Service engineers set a robot's joints to zero by eye, from a line on each side of the joint. Five joints need a pair of marks, so 30,000 are wanted a year.

- Each mark sits on the round rim of a casting, reducer or flange, or on a flat cast there, between 114 and 374 mm in diameter. The narrowest rim is 10 mm wide.
- The two marks of a pair may stand as close as 11 mm, centre to centre along the joint's axis.
- The true position is known only once the finished arm stands in its mastering fixture, so the mark must be placed then, without machining the rim.
- The line must stay readable under grease and wiping, and show an error of 0.2° on the mark nearest to its joint's axis, 87 mm away.
- It carries no load.

Because the position is found last, the mark is a loose tile that is glued on in the fixture; a line cut into the casting would be too early.

It is 8 mm square. That fits the 10 mm rim and leaves 3 mm between the closest pair. On the smallest rim, of 57 mm radius, a flat tile stands off by 4² / (2 × 57) = 0.14 mm at its edges, which the glue fills.

The line is 0.15 mm wide. At 87 mm from the axis a shift of 0.2° is 0.30 mm, or two lines' widths. It is engraved 0.3 mm deep, so wiping cannot take it off, and ends 2 mm short of the edges.

Aluminium sheet of 1.5 mm doesn't rust and leaves 1.2 mm under the line. The laser engraves and cuts the tile in one run, with 1.5 mm corners and no further work.

CAD program (FreeCAD, mm):

```python
"""Witness plate."""

import FreeCAD as App
import Part
from FreeCAD import Vector

TICK = (0.15, 0.3)
MARK_SHEET = 1.5
WITNESS_PLATE = (8, 8)  # a pair on each of J2 to J6, glued on while the arm stands in the mastering fixture
size = WITNESS_PLATE

plate = Part.makeBox(size[0], size[1], MARK_SHEET, Vector(-size[0] / 2, -size[1] / 2, 0))
corners = [e for e in plate.Edges if e.BoundBox.ZLength > MARK_SHEET / 2]
plate = plate.makeFillet(1.5, corners)

tick_length = size[1] - 4
tick = Part.makeBox(
    TICK[0], tick_length, TICK[1], Vector(-TICK[0] / 2, -tick_length / 2, MARK_SHEET - TICK[1])
)
plate = plate.cut(tick)

result = plate
Part.show(result)
```
